Set once at the factory and again when wear brings play, this part holds two disc springs at 250 N on the pivot of household pinking shears. Measured from the underside of the bolt's head, the springs' 12.5 mm outer rim meets it at 12.0 mm, or 11.8 mm when they are pressed flat; the bolt's 5.95 mm journal ends at 12 mm, its M4 thread may be incomplete for 1.05 mm beyond that, and the bolt ends at 17 mm. It must turn with a common spanner, stay put through thousands of strokes, resist damp hands and not catch cloth; 100,000 are needed a year.

The nut must reach the point where the springs lie flat before its thread meets anything. A recess 6.2 mm wide and 2 mm deep swallows the end of the journal. Even with the springs flat, the nut's thread starts 1.8 mm from the journal's shoulder, clear of the 1.05 mm of incomplete thread.

Above the recess, 2.8 mm of M4 thread remains, ample for 250 N. The whole nut is 4.8 mm high and ends about level with the bolt.

The seat is a full 13 mm circle, so it carries the springs' rim. Two flats, 10 mm apart, start above it for the spanner. The rest is a low dome with a rounded rim that lets cloth slide over.

Stainless 304 resists damp and can be cold headed, flats and recess included; the hole is then pierced and tapped. Medium thread locker holds the setting but still lets a spanner turn it.

The part in CadQuery (millimetres):

```python
"""Lock nut. z = 0 is the seat on the springs, 12.0 from the underside of the bolt's head; z points away from that head."""

import cadquery as cq

HEAD_D = 13
HEAD_R = 0.3
THREAD_D = 4
SPRING_BORE = 6.2
NUT_HIGH, NUT_RIM, NUT_RECESS = 5, 2.8, 2  # a low dome; the recess clears the journal's end and the thread's run-out
NUT_FLATS = 10  # for the spanner


def dome(profile, high, rim):
    """The arc of a domed head, from its axis to its rim."""
    radius = ((HEAD_D / 2) ** 2 + (high - rim) ** 2) / (2 * (high - rim))
    return profile.moveTo(0, high).radiusArc((HEAD_D / 2, rim), radius)


nut = (
    dome(cq.Workplane("XZ"), NUT_HIGH, NUT_RIM)
    .lineTo(HEAD_D / 2, 0)
    .lineTo(0, 0)
    .close()
    .revolve(360, (0, 0), (0, 1))
    .faces("%CYLINDER")
    .edges(">Z")
    .fillet(HEAD_R)
)
nut = nut.cut(cq.Workplane("XY").circle(SPRING_BORE / 2).extrude(NUT_RECESS))
nut = nut.cut(cq.Workplane("XY").circle(THREAD_D / 2).extrude(NUT_HIGH))

# the flats
flats = (
    cq.Workplane("XY", origin=(0, 0, NUT_RECESS))
    .rarray(1, NUT_FLATS + HEAD_D, 1, 2)
    .rect(2 * HEAD_D, HEAD_D)
    .extrude(NUT_HIGH)
)
nut = nut.cut(flats)

result = nut
```
